Two of these pins carry the front pivots of a four-bar prosthetic knee. From the pin's middle, needle bearings without inner rings, for a 10 mm shaft, run on it between 10.5 and 20.5 mm each way. Beyond them a link sits on each end, in a blind socket of 9.97 mm bore and 3.3 mm depth. The links' inner faces must stand 42 mm apart to leave the right side play. An M5 × 10 screw comes through each socket's 1.5 mm floor. Loose 0.4 mm thrust washers lie inside the links; on one of the pins a friction bush covers the middle 20 mm, pressed on with about 920 N. Each end carries up to 3.3 kN with the knee straight; the knee swings at up to 350° a second, for three million steps. Sweat may reach it. Make 200 a year.

Needles that run straight on the shaft need a hard, ground surface, while the ends need threads. So the pin is turned from 16MnCr5, case-hardened only between the links, and ground to 9.99 mm. It presses into the 9.97 mm sockets.

This steel rusts, and pits would wear the needles and could start a crack. The pin is blackened and oiled after grinding, but that alone won't keep sweat off for long. So its bearings are packed with water-resistant grease that is renewed at each service of the knee. Some of it creeps under the friction bush and lowers its grip, so the knee's friction is set after each greasing.

The length sets the side play. At 48.6 mm, with 3.3 mm in each socket, the links stand 42 mm apart as soon as the screws pull the socket floors onto the pin's ends. No shims or adjustment are needed.

Each end is tapped M5, 10 mm deep, for the 8.5 mm of screw that reaches it. The load acts about 7.2 mm outside the bearing's middle: 3.3 kN × 7.2 mm = 24 Nm. With the tapped hole taken off, the section sees about 260 MPa, which this steel carries. The ends are countersunk so the thread's first turn isn't crushed.

The part in build123d (millimetres):

```python
"""Front axle. Blackened and oiled; its bearings are packed with water-resistant grease against sweat."""

from math import hypot, radians, tan
from build123d import *

CLEARANCE = {4: 4.5, 5: 5.5, 6: 6.6, 8: 9}
KNEE_W = 41
AXLE_D = 10
JOURNAL = AXLE_D / 2 - 0.005
THRUST_T = 0.4
SIDE_PLAY = 0.1
AXLE_SCREW, AXLE_TAP = 5, 10
LINK_SOCKET = 3.3
LINK_INSIDE = KNEE_W / 2 + THRUST_T + SIDE_PLAY


def outline(points, plane=Plane.XY):
    """A face through (x, y) corners; (x, y, r) is reached by an arc, which turns left if r is positive."""
    with BuildSketch(plane) as sketch:
        with BuildLine():
            for a, b in zip(points, points[1:] + points[:1]):
                if len(b) > 2:
                    RadiusArc(a[:2], b[:2], -b[2])
                elif hypot(b[0] - a[0], b[1] - a[1]) > 1e-6:
                    Line(a[:2], b[:2])
        make_face()
    return sketch.sketch.face()


def facing(origin, way):
    return Location(Plane(origin, z_dir=way))


def bore(place, d, depth, point=False):
    """A hole along -z of the place, with a flat floor or a drill's point."""
    tip = d / 2 / tan(radians(59)) if point else 0
    revolve(place * outline([(0, 0), (0, -depth - tip), (d / 2, -depth), (d / 2, 0)], Plane.XZ), Axis(place), mode=Mode.SUBTRACT)


def tapped(place, d, pitch, depth):
    """A blind thread, drilled three pitches deeper."""
    bore(place, d, depth)
    bore(place, d - pitch, depth + 3 * pitch, point=True)


def countersink(place, d, above=0):
    revolve(place * outline([(0, above), (0, -d / 2), (d / 2 + above, above)], Plane.XZ), Axis(place), mode=Mode.SUBTRACT)


def shaft(d, length):
    """Half section of a plain shaft about z = 0."""
    return [(d / 2 - 0.3, -length / 2), (d / 2, 0.3 - length / 2), (d / 2, length / 2 - 0.3), (d / 2 - 0.3, length / 2)]


FRONT_END = LINK_INSIDE + LINK_SOCKET
FRONT_AXLE = shaft(2 * JOURNAL, 2 * FRONT_END)
FRONT_SINK = CLEARANCE[AXLE_SCREW]
profile = FRONT_AXLE
screw = AXLE_SCREW
pitch = 0.8
depth = AXLE_TAP
sink = FRONT_SINK

with BuildPart() as part:
    end = profile[-1][1]
    revolve(outline([(0, -end), *profile, (0, end)], Plane.XZ), Axis.Z)
    for way in (-1, 1):
        tapped(facing((0, 0, way * end), (0, 0, way)), screw, pitch, depth)
        countersink(facing((0, 0, way * end), (0, 0, way)), sink)

result = part.part
```
